A welded sheet hood covers a router's spindle and vertical drive. It needs two side walls, 300 a year in all. They keep hands and chips out and carry the hood on the carriage.

Depth is measured back from the gantry beam's front, height from the beam's centre line. The carriage plate's edges have M4 threads 14 mm in front of the beam, at heights of -55 and 110 mm. The roof's outer line runs through (180, 123), (180, 258), (85, 328), (-115, 328) and (-195, 298). It is 1.5 mm sheet and lies over the walls. At the front the hood's slanting facets end at -146 mm, with their lower edge at -47 mm.

The beam's top is at 100 mm, with the dust covers flush with its front, and the hood slides along both. The table is 252 mm below the centre line, and stock up to 50 mm thick passes underneath.

Each wall is one flat piece of 1.5 mm DC01, laser-cut. Having no folds, it serves left or right. The roof and front welded round it give it stiffness, and the whole hood is then powder-coated.

The upper edge follows the roof's line 1.5 mm inside it, so the roof sheet lies on the wall's edge and the joint is easy to weld and dress. The front edge meets the end of the facet.

At the back the wall stops 2 mm before the beam up to a height of 123 mm. Above that it runs on over the beam, 23 mm clear of its top, to cover the leads behind. The bottom edge is at -102 mm, 150 mm above the table, so 50 mm stock passes with 100 mm to spare. That gap also lets hands and chips in. Even fully raised, the cutter's tip is 102 mm above the table, 48 mm below the wall's edge, so the walls alone do not keep hands off the turning cutter. The designer of the spindle's clamp is therefore asked for a brush skirt round the cutter, 120 mm across. Its split ring, 12 mm high, grips the 15 mm of spindle body that stand out below the clamp, so that it rises and sinks with the spindle, and one screw frees it for a change of cutter. The bristles reach 95 mm below the body to cover the tip, which is 93 mm below. Fully raised, they end 100 mm above the table and clear 50 mm stock by 50 mm.

Bristles keep off chips and a stray hand, but give way to a push, and under the raised skirt a hand can still reach up from below. So each wall bears a warning not to reach in while the spindle turns: a label of 60 x 40 mm, stuck on its outside above the lower edge after coating. The designer of the hood's front is asked for the same label there. The model still lacks both the skirt and the labels. The skirt must be added before the hood is made, for as drawn the hood does not keep hands off the turning cutter.

Two 4.5 mm holes take the M4 screws, four for the whole hood, so a fitter gets it off quickly.

CAD program (OpenSCAD, mm):

```openscad
// Hood side.

$fn = 96;

clearance_4 = 4.5;

t = 1.5;
w = 176;
front = -195;
face_w = 80;
facet_bottom = -47;
bottom = -102;
toe = -120;
back = -2;
tail_z = 123;
tail = 180;
tail_top = 258;
top = 328;
roof_front = -115;
roof_back = 85;
brow = 298;

hood_screw_y = -14;
hood_screw_zs = [-55, 110];

function unit(v) = v / norm(v);
function left(v) = [-v.y, v.x];

// The points of a corner at p, between a and b, with a radius or 0.
function rounded_corner(a, p, b, r) =
    r == 0 ? [p] :
    let (
        u = unit(a - p),
        v = unit(b - p),
        half = acos(u * v) / 2,
        centre = p + unit(u + v) * r / sin(half),
        from = p + u * r / tan(half) - centre,
        start = atan2(from.y, from.x),
        sweep = (180 - 2 * half) * (cross(u, v) < 0 ? 1 : -1),
        steps = ceil($fn * abs(sweep) / 360)
    )
    [for (i = [0:steps])
        let (angle = start + sweep * i / steps)
        centre + r * [cos(angle), sin(angle)]];

// A polygon whose corners each have a radius, or 0.
module rounded(corners, radii) {
    n = len(corners);
    polygon([
        for (i = [0:n - 1])
            each rounded_corner(corners[(i + n - 1) % n], corners[i], corners[(i + 1) % n], radii[i])
    ]);
}

// The corners of a line that runs at a distance to the left of a polyline.
function beside(line, distance) =
    let (
        n = len(line),
        lefts = [for (i = [0:n - 2]) left(unit(line[i + 1] - line[i]))]
    )
    [for (i = [0:n - 1])
        let (a = lefts[max(i - 1, 0)], b = lefts[min(i, n - 2)])
        line[i] + (a + b) * distance / (1 + a * b)];

roof_line = [[tail, tail_z], [tail, tail_top], [roof_back, top], [roof_front, top], [front, brow]];
facet = (w - face_w) / 2;  // the facets stand at 45 degrees
mitre = t * tan(22.5);

under_line = beside(roof_line, t);

// The height of the underside of the roof's front slope.
function under_roof(y) =
    let (a = under_line[3], b = under_line[4])
    a.y + (b.y - a.y) * (y - a.x) / (b.x - a.x);

edge = front + facet + mitre;
corners = [
    for (i = [0:3]) under_line[i],
    [edge, under_roof(edge)],
    [edge, facet_bottom],
    [toe, bottom],
    [back, bottom],
    [back, tail_z]
];

module side() {
    rotate([90, 0, 90])
        linear_extrude(height = t, center = true)
            difference() {
                rounded(corners, [0, t, t, t, 0, 0, 2, 2, 2]);
                for (z = hood_screw_zs)
                    translate([hood_screw_y, z])
                        circle(d = clearance_4);
            }
}

side();
```
